A prosthetic digit must stay where it is when current stops, so its last gear stage has to lock. The wheel has 20 right-handed teeth of module 0.7, 20 degree pressure angle, 1.25 mm thick at the pitch line; the worm's axis passes 11.2 mm from the wheel's.

Along the worm, from the wheel's centre: a 5.5 mm bush lies 6 to 10.7 mm behind and a thrust washer 11 mm behind. A 3 mm bush starts 3.3 mm ahead, where its flange faces the worm, and ends at 7 mm. The thread must pass a 10 mm bore. The gearhead's 3 mm shaft, with flats 2.2 mm apart, ends 4.4 mm behind and may drive but not carry; it gives up to 0.41 N m. The wheel holds up to 8.2 N m at rest. Yearly need: 1,250.

The wheel's pitch radius is 7 mm, which leaves 4.2 for the worm: 8.4 mm pitch diameter. With a single start the lead angle is atan(0.7 / 8.4) = 4.8 degrees, so it locks while friction stays above about 0.08.

The thread is 9.8 mm across and passes the 10 mm bore. Its grooves are 1.39 mm wide at the pitch line, which leaves 0.14 mm round the wheel's thick teeth for plating and backlash.

At rest the thrust is 8.2 / 0.007 = 1,170 N. On the hub's end, about 7 mm², that is some 160 MPa, so the piece is stainless 420: turned, hardened, ground on hub and journal in one setting, and hard-chromed.

Hub and journal are 5.46 and 2.96 mm, with about 0.02 mm a side in their bushes. The bore is 3.2 mm, 0.1 a side round the shaft, and narrows to a double D 2.3 mm across flats. The bushes therefore bear before the shaft does.

The model, in build123d:

```python
"""Worm. Single start, right-handed; its lead angle of 4.8 degrees holds the grip without current.
Its journal runs in the nose bush and its hub in the back bush. The gearhead's shaft has play all round in it, and only drives it by two flats."""

import math
from build123d import *

MODULE = 0.7
WORM_D = 8.4
PRESSURE = 20
LEAD = math.pi * MODULE
THICKER = 0.25
WORM_OD, WORM_ROOT, WORM_GAP = WORM_D + 2 * MODULE, WORM_D - 2.5 * MODULE, 0.5 + THICKER
WORM_BACK, THREAD_FROM, THREAD_TO, WORM_END, WORM_HUB, WORM_JOURNAL = -11, -5, 3.2, 6.8, 5.46, 2.96
WORM_BORE, WORM_FLATS, FLATS_FROM, FLATS_TO, CHIP_ROOM = 3.2, 2.3, -8.5, -4, 1  # a clear bore round the gearhead's shaft, then a double D
BORE_POINT = FLATS_FROM + 0.3 * WORM_BORE  # that bore's 118 degree cone leads the shaft into the double D
LEAD_IN = 0.3
CUT, KEEP = Mode.SUBTRACT, Mode.INTERSECT


def outline(corners):
    """A face through corners (x, y) or (x, y, radius)."""
    turn = sum(a[0] * b[1] - b[0] * a[1] for a, b in zip(corners, (*corners[1:], corners[0])))
    face = Face(Wire.make_polygon([c[:2] for c in (corners if turn > 0 else corners[::-1])]))
    for c in corners:
        if len(c) > 2:
            face = face.fillet_2d(c[2], [face.vertices().sort_by_distance((*c[:2], 0))[0]])
    return face


def prism(face, plane, start, end):
    """A face laid on a plane and drawn out from start to end along its normal."""
    return Solid.extrude(plane.offset(start) * face, plane.z_dir * (end - start))


def sink(d, at, way):
    """A 90 degree countersink, d across at its mouth."""
    return Solid.make_cone(d / 2 + 0.2, 0, d / 2 + 0.2, Plane(Vector(at) - Vector(way) * 0.2, z_dir=way))


def mouth(d, at, way):
    """The lead-in of a bore."""
    return sink(d + 2 * LEAD_IN, at, way)


def turned(profile):
    """A piece turned about z from its half section (diameter, z)."""
    with BuildPart() as p:
        with BuildSketch(Plane.XZ):
            add(outline([(d / 2, z) for d, z in profile]))
        revolve(axis=Axis.Z)
    return p.part


def double_d():
    with BuildSketch() as s:
        Circle(WORM_BORE / 2)
        Rectangle(WORM_FLATS, WORM_HUB, mode=KEEP)
    return s.sketch.face()


def drilled(d, z0, z1):
    """A blind hole along z, with the drill's point beyond z1."""
    return turned(((0, z0), (d, z0), (d, z1), (0, z1 + 0.18 * d)))


def stud(profile):
    return turned(((0, profile[0][1]), *profile, (0, profile[-1][1])))


r0, r1, first = WORM_ROOT / 2, WORM_OD / 2 + 0.2, -3 * LEAD
flank = (r1 - r0) * math.tan(math.radians(PRESSURE))
gap = Plane.XZ * outline(((r0, first - WORM_GAP / 2), (r1, first - WORM_GAP / 2 - flank), (r1, first + WORM_GAP / 2 + flank), (r0, first + WORM_GAP / 2)))
turn = Solid.sweep(gap, Wire([Edge.make_helix(LEAD, LEAD, WORM_D / 2, center=(0, 0, first))]), is_frenet=True)
with BuildPart() as p:
    add(stud(((WORM_HUB - 2 * LEAD_IN, WORM_BACK), (WORM_HUB, WORM_BACK + LEAD_IN), (WORM_HUB, THREAD_FROM), (WORM_OD, THREAD_FROM),
              (WORM_OD, THREAD_TO), (WORM_JOURNAL, THREAD_TO), (WORM_JOURNAL, WORM_END - LEAD_IN), (WORM_JOURNAL - 2 * LEAD_IN, WORM_END))))
    for k in range(5):
        add(Pos(0, 0, k * LEAD) * turn, mode=CUT)
    add(turned(((0, WORM_BACK), (WORM_BORE, WORM_BACK), (WORM_BORE, FLATS_FROM), (0, BORE_POINT))), mode=CUT)
    add(prism(double_d(), Plane.XY, FLATS_FROM, FLATS_TO), mode=CUT)
    add(drilled(WORM_FLATS + 0.05, WORM_BACK, FLATS_TO + CHIP_ROOM), mode=CUT)
    add(mouth(WORM_BORE, (0, 0, WORM_BACK), (0, 0, 1)), mode=CUT)

result = p.part
```
